- Purpose: base of a sensor mast on a robot's roof; it must come off with ordinary tools.
- Above: a closed sheet-steel box with 2 mm walls, leaning back 21.5°. Where it meets the foot it measures 71 mm fore and aft by 96 mm across.
- Below: a 3 mm plastic roof with rigid spacers through it, on a 6 mm steel support. Four 9 mm holes lie 44 mm apart fore and aft and 64 mm across, about the centre.
- Five leads of up to 5 mm, for sensors and lamps, come up through a 25 mm hole in the roof, at the same centre.
- Load: a person pulls on the head with 300 N, 0.75 m above the foot.
- Rain and irrigation. 200 a year.

Nobody can reach inside the closed mast with a spanner, so the bolts come from below and the foot itself holds the threads. It is a 10 mm plate, which gives each M8 bolt 10 mm of thread in steel.

The pull makes 300 × 0.75 = 225 N m. Over the shorter bolt spacing of 44 mm, two bolts share 5.1 kN, or 2.6 kN each, which M8 carries easily.

The plate measures 73 × 98 mm, 1 mm more than the box on every side, as a ledge for the weld. A 25 mm hole in the middle continues the roof's hole for the leads. I laser cut the outline and the large hole from S235, tap the four threads, tumble the edges, and coat the foot with the mast after welding.

The part in OpenSCAD (millimetres):

```openscad
// Mast foot.

$fn = 96;

MAST_LEAN = 21.5;
MAST_DEPTH = 66;
STEM_HALF = 48;
FOOT_T = 10;
FOOT_BOLTS = [44, 64];
MAST_HOLE = 25;

function grid(across, along, z = 0) =
    [for (i = [-1, 1], j = [-1, 1]) [i * across / 2, j * along / 2, z]];

module rounded_rectangle(width, height, radius) {
    offset(r = radius)
        square([width - 2 * radius, height - 2 * radius], center = true);
}

// Holes that reach to both sides of each point.
module holes(diameter, points, length = 70) {
    for (p = points)
        translate(p)
            cylinder(d = diameter, h = length, center = true);
}

module mast_foot() {
    difference() {
        linear_extrude(height = FOOT_T)
            rounded_rectangle(ceil(MAST_DEPTH / cos(MAST_LEAN)) + 2, 2 * STEM_HALF + 2, 1);
        holes(MAST_HOLE, [[0, 0, 0]]);
        holes(8, grid(FOOT_BOLTS[0], FOOT_BOLTS[1]));  // tapped M8
    }
}

mast_foot();
```
